A gantry's beam stands on two columns; this is the right one, which also takes the leads up. From its inner face (x = 0, outwards), front edge (y = 0) and foot (z = 0):

- Base side, up to z = 120: M6 threads at y 21, 47.5, 70 and z 22, 98; 5 mm dowels at (24, 109) and (70, 35).
- Beam end, z 493 to 593: M5 threads at y 27.5, 43.5, 88 and z 502, 584; dowels at y 71.5, same heights.
- Beam cover: M3 screws into the front at x 20, z 527 and 559.
- Leads enter from the base through a 44 x 40 opening at (67, 68). Some go on into the beam, open at y 49 to 66; the rest leave backwards at z 545.
- A 2 mm cap ends flush with the beam.

When an axis hits its buffer, the beam pushes this column sideways with 680 N at z = 543. Yearly need: 300.

The column is a post and a cable duct at once, so a hollow section suits it: extruded 6063, 30 x 95 mm with 4 mm walls, sawn to 591 mm and anodised.

Pushed outwards, it hangs on its upper row of base screws: 680 N × 445 mm on the 6,500 mm³ of section modulus that their holes leave gives about 47 MPa.

A 6 mm web runs up inside at y = 35.5, midway between two rows of beam screws. These M5 screws go through both walls and would squeeze a plain tube; with the web 5 mm away on either side, the walls are propped. The web also takes the cap's two M3 screws. Behind it a chamber of 22 x 52.5 mm is left for the leads, and all three cable windows open into it. The window into the beam, unlike the other two, gets no rubber grommet, yet the 6 mm lead of the beam's motor lies against its front edge. Sharp edges could cut into the lead, so they are rounded to 1 mm on both sides of the wall.

The M6 screws clamp only the inner wall. Holes of 11 mm in the outer wall let their 10 mm heads through. Dowel holes are reamed in the inner wall. Each broad face has two shallow grooves.

The model, in CadQuery:

```python
"""Right column."""

import cadquery as cq

PITCH = {3: 0.5, 4: 0.7, 5: 0.8, 6: 1.0, 8: 1.25}
CLEARANCE = {3: 3.4, 4: 4.5, 5: 5.5, 6: 6.6, 8: 9}
SUNK_HEAD = 2.24  # ISO 10642 head over thread diameter
LEAD_IN = 0.4
DOWEL_D = 5
BASE_W = 680
FOOT_H = 20
WEB_ROWS = (22, 98)  # heights of the two rows of base screws
SIDE_WINDOW, SIDE_WINDOW_AT, RISER_WINDOW, RISER_X = (44, 40, 6), (67, 68), (17, 48, 6), 15.5  # into the right column and out of it
COLUMN_W, COLUMN_D, COLUMN_Y, COLUMN_TOP, COLUMN_WALL, COLUMN_CAP_T = 30, 95, 470, 613, 4, 2
COLUMN_H, COLUMN_WEB, COLUMN_GROOVE = COLUMN_TOP - COLUMN_CAP_T - FOOT_H, 35.5, 16
COLUMN_BOLTS = [(y, z) for y in (21, 47.5, 70) for z in WEB_ROWS]
COLUMN_DOWELS, BEAM_DOWELS = [(24, 109), (70, 35)], [(-41, -49), (41, -49)]
BEAM_Z = 563
BEAM_SEAT = 492.5
BEAM_PORTS = [(x, z) for x in (-41, 41) for z in (-5, -21, -65.5)]
X_COVER_SCREWS = (720, 32)
RISER_Z = 565
BEAM_WINDOW, BEAM_WINDOW_AT, WINDOW_ROUND = (14, 86, 6), (56.5, BEAM_Z - FOOT_H), 1  # into the beam, without a grommet


def cavity(y0, y1):
    return (
        cq.Workplane("XY", origin=(COLUMN_WALL, y0, 0))
        .box(COLUMN_W - 2 * COLUMN_WALL, y1 - y0, COLUMN_H, centered=False)
        .edges("|Z").fillet(1)
    )


def side_window(size, at):
    width, height, radius = size
    return (
        cq.Workplane("YZ").center(*at).rect(width, height).extrude(COLUMN_WALL)
        .edges("|X").fillet(radius)
    )


beam, dowels = ([(BEAM_SEAT - COLUMN_Y - z, BEAM_Z - FOOT_H - x) for x, z in spots] for spots in (BEAM_PORTS, BEAM_DOWELS))

inner_side = cq.Workplane("ZY")  # local axes are z, y
outer_side = cq.Workplane("YZ", origin=(COLUMN_W, 0, 0))
front = cq.Workplane("XZ")
top = cq.Workplane("XY", origin=(0, 0, COLUMN_H))

grooves = (
    cq.Workplane("XY")
    .pushPoints([(x, y) for x in (0, COLUMN_W) for y in (COLUMN_GROOVE - 4, COLUMN_D - COLUMN_GROOVE)])
    .rect(2.4, 3)
    .extrude(COLUMN_H)
)

post = (
    cq.Workplane("XY")
    .box(COLUMN_W, COLUMN_D, COLUMN_H, centered=False)
    .edges("|Z").fillet(1)
    .cut(cavity(COLUMN_WALL, COLUMN_WEB - 3))
    .cut(cavity(COLUMN_WEB + 3, COLUMN_D - COLUMN_WALL))
    .cut(grooves)
)

# screws and dowels through the sides
post = (
    post.copyWorkplane(outer_side)
    .pushPoints(COLUMN_BOLTS).cboreHole(CLEARANCE[6], 11, COLUMN_WALL)
    .copyWorkplane(outer_side)
    .pushPoints(beam).cskHole(CLEARANCE[5], SUNK_HEAD * 5, 90)
    .copyWorkplane(inner_side)
    .pushPoints([(z, y) for y, z in COLUMN_DOWELS + dowels])
    .cskHole(DOWEL_D + 0.02, DOWEL_D + 0.02 + 2 * LEAD_IN, 90, depth=COLUMN_WALL)
)

# threads at their major diameter; under the blind ones the core hole goes three pitches on
cover_x, cover_z = (X_COVER_SCREWS[0] - BASE_W) / 2, BEAM_Z - FOOT_H
cap_screws = [(COLUMN_W / 2 + i * 7, COLUMN_WEB) for i in (-1, 1)]
post = (
    post.copyWorkplane(front)
    .pushPoints([(cover_x, cover_z + i * X_COVER_SCREWS[1] / 2) for i in (-1, 1)])
    .hole(3, COLUMN_WALL)
    .copyWorkplane(top)
    .pushPoints(cap_screws).hole(3, 8)
    .copyWorkplane(top)
    .pushPoints(cap_screws).hole(3 - PITCH[3], 8 + 3 * PITCH[3])
)

# cable ways from the base, into the beam and out at the back
riser_window = (
    cq.Workplane("XZ", origin=(0, COLUMN_D, 0))
    .center(RISER_X, RISER_Z - FOOT_H)
    .rect(*RISER_WINDOW[:2])
    .extrude(COLUMN_WALL)
    .edges("|Y").fillet(RISER_WINDOW[2])
)
post = (
    post.cut(side_window(SIDE_WINDOW, SIDE_WINDOW_AT))
    .cut(side_window(BEAM_WINDOW, BEAM_WINDOW_AT))
    .cut(riser_window)
)

# the motor's lead lies against the beam's window, so its edges are rounded on both sides of the wall
(width, height, _), (y, z) = BEAM_WINDOW, BEAM_WINDOW_AT
around_window = cq.selectors.BoxSelector(
    (-1, y - width / 2 - 1, z - height / 2 - 1),
    (COLUMN_WALL + 1, y + width / 2 + 1, z + height / 2 + 1),
    boundingbox=True,
)
post = post.edges(around_window).edges("not |X").fillet(WINDOW_ROUND)

result = post
```
